We need a small support that ties an upright sheet wall to the two decks of an airframe. The wall carries fuel cells that hang out behind it.

The decks' inner faces are 50 mm apart. Each has one M4 clearance hole, and the two holes share a vertical axis; use that axis, at mid-height, as your datum. The wall's front face is 6 mm behind it, with two M4 clearance holes 8 mm above and 8 mm below mid-height. All screws come from outside: from above, from below and from behind.

In a 3 g landing the wall passes about 70 N down and 6 N m of backward tilt to each support. Every aircraft has two, so 120 a year. It's dry there, but it can get damp.

Every neighbour is flat and square to the next, so a piece of 12 mm square 6061 bar does the job. Its rear face falls at the wall without any milling. It's sawn to 50 mm, then drilled and tapped.

Each end has an M4 thread 8 mm deep. The wall's two threads go right through at ±8 mm. The end holes, with their drill run-on, stop more than 5 mm short of the cross holes.

The 6 N m of tilt becomes 375 N on each wall screw, 16 mm apart. The decks hold the ends with 120 N over 50 mm, which bends the post by 2 N m at a cross hole. The section left there, 8 x 12 mm, sees about 11 MPa. The bar is anodised against damp, with its threads masked.

The part in CadQuery (millimetres):

```python
"""Post."""

import cadquery as cq

DECK_GAP = 50
POST = 12
POST_SCREWS = (-8, 8)


def tapped(body, end, d, depth):
    """Threads with their tap drill's run-on."""
    pitch = {3: 0.5, 4: 0.7, 5: 0.8}[d]
    return (
        body.faces(end)
        .workplane(origin=(0, 0, 0))
        .cboreHole(d - pitch, d, depth, depth + 2 * pitch)
    )


post = cq.Workplane("XY").box(POST, POST, DECK_GAP)
for end in (">Z", "<Z"):
    post = tapped(post, end, 4, 8)

screws = (
    cq.Workplane("XZ")
    .pushPoints([(0, z) for z in POST_SCREWS])
    .circle(2)
    .extrude(POST / 2, both=True)
)

result = post.cut(screws)
```
